- Joins the two halves of a drone's body along the belly and supports the battery floor above.
- Datum: x = 0 at the seam, y aft from the nose, z up from the skids, in mm.
- Frames stand at both ends, with facing sides at y = 133 and 372.
- The shell is 1 thick. Its outside is at z = 28 at y = 220 and z = 20 at y = 330. A landing skid lies beneath it from y = 222.
- The floor is 2 thick. Its underside is at z = 60, with a 4.2 mm locating hole at (0, 250).
- Clamps slide under the floor, 4 deep, between y = 140 and 184 and between 302 and 346.
- Straps 16 wide and 1 thick cross under it at y = 218 and 282.
- The 880 g battery presses down with 86 N in a 10 g landing. It is 146 long and can be shifted between y = 156 and 330.
- 120 pieces yearly.

A strap over the seam and a post under the floor run along the same line, so I make them one piece. The belly curves in both directions, which suits printed PA12.

The strap is 24 mm wide and 1 mm thick, and follows the inside of the shell with room for glue. From it a 1.5 mm web rises to the floor and ends in an 8 mm wide flange. Behind y = 222 the battery's load therefore goes straight down to the skid instead of bending the floor. Up to 66 mm of the battery lies ahead of the skid, and the web carries that 39 N back as a beam: 1.3 N m on a section 1.5 mm wide and 27 mm high gives 7 MPa, and PA12 bears over 40 MPa.

The web's top is cut 5.5 mm deep under the sliding clamps and 3.5 mm deep under the straps, so both pass freely. Five 16 mm holes save weight where the web is tall. A tapered peg, 4 mm at its base and 1.8 mm high, finds the floor's hole and stays below its upper face.

The part in FreeCAD (millimetres):

```python
"""Keel. The front seam strap, with a web that carries the battery tray down to the skid."""

import math
import FreeCAD as App
import Part
from FreeCAD import Vector

SIDES = (1, -1)  # left, right
PLAY = 0.2
BOND = 0.15
PLY, TRAY = 3, 2
POD_ROWS = [(40, 22, 80, 124, 2.0), (115, 50, 51, 143, 2.5), (220, 69, 28, 155, 3.0), (330, 75, 20, 162, 3.3), (440, 75, 19, 165, 3.4),
            (550, 70, 22, 160, 3.2), (680, 58, 44, 149, 2.8), (810, 51, 63, 143, 2.5), (920, 48, 72, 142, 2.4), (1020, 40, 82, 140, 2.2)]
WALL = 1.0
SEAM_DRAFT = 0.06
INSIDE = WALL + BOND
COWL_END = 115
LAP = 15
SEAM_STRAP = 24
KEEL_WEB = 1.5
NOSE_FRAME_Y = COWL_END + LAP
MAIN_FRAME_Y = 372
BATTERY_TRAY_Z = 60
DOWEL = 4
BATTERY_LONG = 146
BATTERY_Y = 236
BATTERY_TRAVEL = (-7, 21)  # how far the battery shifts forward and aft to balance the drone
STRAP_YS = (BATTERY_Y - 18, BATTERY_Y + 46)
STRAP_WIDE = 16
STOP_LONG = 16
STOP_YS = [BATTERY_Y - end * (BATTERY_LONG + STOP_LONG) / 2 for end in SIDES]
STOP_SLOT = BATTERY_TRAVEL[1] - BATTERY_TRAVEL[0] + STOP_LONG


def sin(degrees):
    return math.sin(math.radians(degrees))


def cos(degrees):
    return math.cos(math.radians(degrees))


def block(xs, ys, zs):
    """A box between two values on each axis."""
    return Part.makeBox(*(abs(b - a) for a, b in (xs, ys, zs)), Vector(min(xs), min(ys), min(zs)))


def pod_outline(y, half, low, high, power, inset):
    """One section of the pod; both halves lean in from the seam for their draft."""
    middle, half, tall = (low + high) / 2, half - inset, (high - low) / 2 - inset
    turns = range(-90, 91, 15)
    reach = [(abs(cos(a)) ** power + abs(sin(a)) ** power) ** (-1 / power) for a in turns]
    flank = [(half * r * cos(a), middle + tall * r * sin(a) * (1 - SEAM_DRAFT * r * cos(a))) for r, a in zip(reach, turns)]
    edges = []
    for side in SIDES:
        curve = Part.BSplineCurve()
        curve.interpolate(Points=[Vector(side * x, y, z) for x, z in flank], Parameters=[float(i) for i in range(len(flank))])
        edges.append(curve.toShape())
    return Part.Wire(edges)


def pod_body(inset):
    return Part.makeLoft([pod_outline(*row, inset) for row in POD_ROWS], True, False, False, 8)


def seam_strap(ends, heights):
    strap = pod_body(INSIDE).common(block((-SEAM_STRAP / 2, SEAM_STRAP / 2), ends, heights))
    return strap.cut(pod_body(INSIDE + WALL))


def rounded_slot(y, long, tall):
    """A cutter through the web, centred on the tray's underside, with its corners rounded."""
    slot = block((-5, 5), (y - long / 2, y + long / 2), (BATTERY_TRAY_Z - tall / 2, BATTERY_TRAY_Z + tall / 2))
    return slot.makeFillet(1, [e for e in slot.Edges if e.BoundBox.XLength > 9])


ends = (NOSE_FRAME_Y + PLY + BOND, MAIN_FRAME_Y - BOND)
keel = pod_body(INSIDE + WALL / 2).common(block((-KEEL_WEB / 2, KEEL_WEB / 2), ends, (0, BATTERY_TRAY_Z)))
keel = keel.fuse(block((-4, 4), ends, (BATTERY_TRAY_Z - WALL, BATTERY_TRAY_Z))).removeSplitter()

cutters = [rounded_slot(y + sum(BATTERY_TRAVEL) / 2, STOP_SLOT + 2, 11) for y in STOP_YS]
cutters += [rounded_slot(y, STRAP_WIDE + 4, 7) for y in STRAP_YS]
cutters += [Part.makeCylinder(8, 10, Vector(-5, 298 + 26 * i, 40), Vector(1, 0, 0)) for i in range(-2, 3)]
keel = keel.cut(cutters)

dowel = Part.makeCone(DOWEL / 2, DOWEL / 2 - 0.3, TRAY - PLAY, Vector(0, sum(STRAP_YS) / 2, BATTERY_TRAY_Z))
keel = keel.fuse(dowel)
keel = keel.fuse(seam_strap(ends, (0, BATTERY_TRAY_Z))).removeSplitter()

result = keel
Part.show(result)
```
